- A rainproof cup for three cells, dropped into a duck decoy by hand.
- Datum: centre of the chamber's mouth, z outward.
- Chamber: 55.6 x 47.8 mm, corners 4 mm, narrowing 0.6° a side; stop ribs at z -87.5; floor at z -90.8. A 3 mm peg stands at x -12 to catch a reversed battery.
- Lid: 55 x 47 mm, seated at z -1.5.
- Circuit board: 50 x 42 mm, underside at z -83.9, pressed down at (±19.5,16) and (0,-18.5) with about 25 N.
- Terminals: 5 mm pins at (7,±8), to z -87.4, each with a 5 x 1 mm O-ring.
- On the -y side: charging plug at x 18, z -76.2, needing 8 mm; charge light at x -17.5, z -80.3, 2.4 mm. One clear rubber cap closes both: a strap 0.5 mm thick, with an 8.4 mm cork for the plug's hole and a barbed 2.8 mm peg, through which the light shows, for the other.
- 20,000 a year.

Water must be kept from the cells, so the case is one deep cup with no joint below its lid, injection-moulded in ASA. It is 54.8 x 46.8 mm outside with 1.3 mm walls, and tapers as the chamber does, so the gap stays even and the core draws out.

Three posts on the floor meet the board where it is pressed. Two 9 mm bosses surround the terminals. Each has a 6.6 mm seat: the gap to the 5 mm pin is 0.8 mm, which squeezes the 1 mm ring by 20%. The bottom is at z -87, so the pins stand 0.4 mm proud to meet their contacts.

Under the floor a rib at x 12 runs between the terminals. Put in reversed, it lands on the chamber's peg and the battery can't go home.

The cap lies in a shallow recess, so that it clears the chamber wall, with a hole each for plug and light.

The lid is welded on by ultrasound, which needs a ridge to melt: on a flat rim the joint may leak. So a ridge 0.4 mm high, with a 60° point, runs all round the middle of the rim. Spread over the 1.3 mm wall it melts to a film less than 0.1 mm thick, so the lid still seats at z -1.5.

The model, in CadQuery:

```python
"""Battery case. A tight cup: the terminals pass its floor in O-rings, the cap shuts its side, and the cover is welded on."""

import math

import cadquery as cq

DRAFT, FLOOR_R = 0.6, 0.6  # on deep moulded walls, and where they meet their floor
LEAD_IN = 0.5
COVER_TOP = 0.5
COVER_T = 2
CASE, CASE_WALL = (54.8, 46.8, 3.6), 1.3
WELD_RIDGE = (0.4, 0.51, 0.05)  # it melts as the cover is welded on: height, width at its foot and at its tip, for a 60 degree point
CELL_L = 70
HOLDER_FOOT = 4.5
HOLDER_FEET = [(-19.5, 16), (19.5, 16), (0, -18.5)]
FOOT_D = 3.2
COVER_BOSS = 2.2
PACK_BOARD_T = 1.2
CASE_TOP = COVER_TOP - COVER_T
CELL_TOP = CASE_TOP - COVER_BOSS - HOLDER_FOOT
PACK_BOARD_W = CELL_TOP - CELL_L - HOLDER_FOOT - PACK_BOARD_T  # its underside
CASE_FLOOR = PACK_BOARD_W - 1.8
CASE_BOTTOM = CASE_FLOOR - CASE_WALL
TERMINALS = [(7, 8), (7, -8)]
TERMINAL_H = 3.5
SEAL_SEAT = (6.6, 1.6)
SEAL_BOSS_D = 9
TERMINAL_HOLE = 5.2
JACK_AT = (18, -7.2)
JACK_AXIS = 6.5
LIGHT_X = -17.5
CASE_WINDOWS = [(JACK_AT[0], JACK_AXIS, 8), (LIGHT_X, 2.4, 2.4)]  # for the charging plug and the charge light: x, height over the board, diameter
CAP_Y = 22.4
CAP_RIM = 1.5
CAP_STRAP = 5
CAP_PLAY = 0.2
KEY_X, KEY_RIB, KEY_D = 12, (18, 1.2, 2.4), 3  # the rib between the terminals lands on a peg if the pack is put in the wrong way round


def rounded(size, grow=0):
    """A rectangle with round corners."""
    long, wide, r = size
    return cq.Sketch().rect(long + 2 * grow, wide + 2 * grow).vertices().fillet(r + grow).reset()


def tapered(size, top, bottom, grow=0, floor_r=0):
    """A block with round corners that narrows downward by the draft; size holds at the top."""
    downward = cq.Plane(origin=(0, 0, top), xDir=(1, 0, 0), normal=(0, 0, -1))
    block = cq.Workplane(downward).placeSketch(rounded(size, grow)).extrude(top - bottom, taper=DRAFT)
    if floor_r:
        block = block.faces("<Z").edges().fillet(floor_r)
    return block


def weld_ridge():
    """A pointed ridge all round the middle of the rim."""
    high, foot, tip = WELD_RIDGE
    outer, inner = (
        cq.Workplane("XY", origin=(0, 0, CASE_TOP))
        .placeSketch(
            rounded(CASE, (side * foot - CASE_WALL) / 2),
            rounded(CASE, (side * tip - CASE_WALL) / 2).moved(cq.Location(cq.Vector(0, 0, high))),
        )
        .loft(ruled=True)
        for side in (1, -1)  # its outer face, then its inner one
    )
    return outer.cut(inner)


def cap_plane():
    """The floor of the cap's recess: y is the height over the board, z points out of the case."""
    return cq.Workplane("XZ", origin=(0, -CAP_Y, PACK_BOARD_W + PACK_BOARD_T))


def cap_outline(play=0):
    (ax, ay, _), (bx, by, _) = CASE_WINDOWS
    outline = (
        cq.Sketch()
        .push([((ax + bx) / 2, (ay + by) / 2)])
        .slot(math.hypot(ax - bx, ay - by), CAP_STRAP + 2 * play, angle=math.degrees(math.atan2(ay - by, ax - bx)))
        .reset()
    )
    for x, high, d in CASE_WINDOWS:
        outline = outline.push([(x, high)]).circle(max(d, CAP_STRAP - CAP_RIM) / 2 + CAP_RIM + play).reset()
    return outline.clean()


outside, inside, ridge = tapered(CASE, CASE_TOP, CASE_BOTTOM), tapered(CASE, CASE_TOP, CASE_FLOOR, -CASE_WALL, FLOOR_R), weld_ridge()
recess, (seat_d, seat_deep), (rib_l, rib_t, rib_high) = cap_outline(CAP_PLAY), SEAL_SEAT, KEY_RIB

case = outside.faces("<Z").edges().chamfer(LEAD_IN).cut(inside).union(ridge)

for spots, d in ((HOLDER_FEET, FOOT_D), (TERMINALS, SEAL_BOSS_D)):
    case = case.union(
        cq.Workplane("XY", origin=(0, 0, CASE_FLOOR)).pushPoints(spots).circle(d / 2).extrude(PACK_BOARD_W - CASE_FLOOR)
    )

case = (
    case.copyWorkplane(cq.Workplane("XY", origin=(0, 0, PACK_BOARD_W)))
    .pushPoints(TERMINALS)
    .cboreHole(TERMINAL_HOLE, seat_d, seat_deep, TERMINAL_H)
)
for x, y in TERMINALS:
    case = case.cut(cq.Solid.makeCone(seat_d / 2, seat_d / 2 + 0.2, 0.3, pnt=cq.Vector(x, y, PACK_BOARD_W - 0.3)))

key = (
    cq.Workplane("XY", origin=(KEY_X, 0, CASE_BOTTOM))
    .slot2D(rib_l, rib_t)
    .extrude(-rib_high)
    .moveTo(0, 0)
    .circle(KEY_D / 2)
    .extrude(-rib_high)
)
case = case.union(key)

case = case.cut(cap_plane().placeSketch(recess).extrude(CASE_WALL))
for x, high, d in CASE_WINDOWS:
    case = case.copyWorkplane(cap_plane()).moveTo(x, high).hole(d, CASE_WALL)

result = case
```
